Copper jaws that grip a 200 A fuse run warm and slowly lose force, so each needs a separate spring pressing on its back. Heights count from the top of the jaw's foot and distances from the middle of the pair: the jaw's back is upright, 4.4 mm out and 26 mm wide, with a 2 mm radius where it meets the foot. The fuse blade's lower edge is 25.7 mm up. An M5 screw stands 16 mm out and clamps the foot through an 11 mm conical washer. Along the fuse, its body begins 14.4 mm to one side of the jaw's middle and a moulded fork 13.5 mm to the other. The spring carries no current, works indoors, and is needed 21,000 times a year, counting those on an earth tab's jaws.

Since the spring needn't conduct, I can choose steel that keeps its force when warm. It is a leaf of 301 stainless, 0.8 mm thick, which also needs no plating. At 21,000 a year it is blanked in a die and bent on a multi-slide.

The foot shares the jaw's screw through a 5.5 mm hole, so there is no extra fastener. The leg leans toward the jaw and touches it only at the tip, 26 mm up, level with the fuse blade's lower edge. There the force goes into the grip. The leaf must be bent further than it sits. It is 22 mm wide and flexes over 28 mm, from the washer's edge round the curve to the tip, so each millimetre of that gives about 3 x 190,000 x 0.94 / 28³ = 24 N. A leaf made to the shape in which it sits, a lean of about 5°, would only touch the jaw and press with nothing. So the program draws the free shape, with its tip 2 mm further in, a lean of about 9°: that presses with 48 N, at 48 x 26 / 2.35 = 530 MPa, which hard 301 bears. The leaf goes on with its foot tilted about 4°, and the screw pulls that flat and so loads the tip.

The inside radius is 3.2 mm, four thicknesses, because hard spring steel cracks in a tight bend. The curve begins 10.1 mm out, just clear of the washer's edge at 10.5 mm.

CAD program (FreeCAD, mm):

```python
"""Jaw spring, drawn in its free shape; once fitted, the jaw's back holds its tip further out."""

import FreeCAD as App
import Part
from FreeCAD import Vector
import math

M5_HOLE = 5.5
FUSE_BLADE = (4.8, 28.6)
JAW = 2
JAW_SCREW = 16
STRAP_HALF = 23
LEAF = 0.8
PRELOAD = 2  # from the tip's free place to where the jaw holds it


def section(points, thickness, radius=None):
    """Bent sheet along its middle line; the inside radius is one thickness unless given."""
    start, corner, end = [Vector(x, 0, z) for x, z in points]
    bend = (radius or thickness) + thickness / 2
    u = (start - corner).normalize()
    v = (end - corner).normalize()
    half = u.getAngle(v) / 2
    inward = (u + v).normalize()
    centre = corner + inward * (bend / math.sin(half))
    t1 = corner + u * (bend / math.tan(half))
    t2 = corner + v * (bend / math.tan(half))
    n1 = (centre - t1).normalize()
    n2 = (centre - t2).normalize()

    def side(d):
        return [start + n1 * d, t1 + n1 * d, centre - inward * (bend - d), t2 + n2 * d, end + n2 * d]

    a = side(thickness / 2)
    b = side(-thickness / 2)
    edges = [
        Part.LineSegment(a[0], a[1]).toShape(),
        Part.Arc(a[1], a[2], a[3]).toShape(),
        Part.LineSegment(a[3], a[4]).toShape(),
        Part.LineSegment(a[4], b[4]).toShape(),
        Part.LineSegment(b[4], b[3]).toShape(),
        Part.Arc(b[3], b[2], b[1]).toShape(),
        Part.LineSegment(b[1], b[0]).toShape(),
        Part.LineSegment(b[0], a[0]).toShape(),
    ]
    return Part.Face(Part.Wire(edges))


profile = section([(STRAP_HALF, LEAF / 2), (7, LEAF / 2), (FUSE_BLADE[0] / 2 + JAW + LEAF / 2 - PRELOAD, 26)], LEAF, 4 * LEAF)
leaf = profile.translated(Vector(0, -11, 0)).extrude(Vector(0, 22, 0))
leaf = leaf.cut(Part.makeCylinder(M5_HOLE / 2, LEAF + 2, Vector(JAW_SCREW, 0, -1)))

result = leaf
Part.show(result)
```
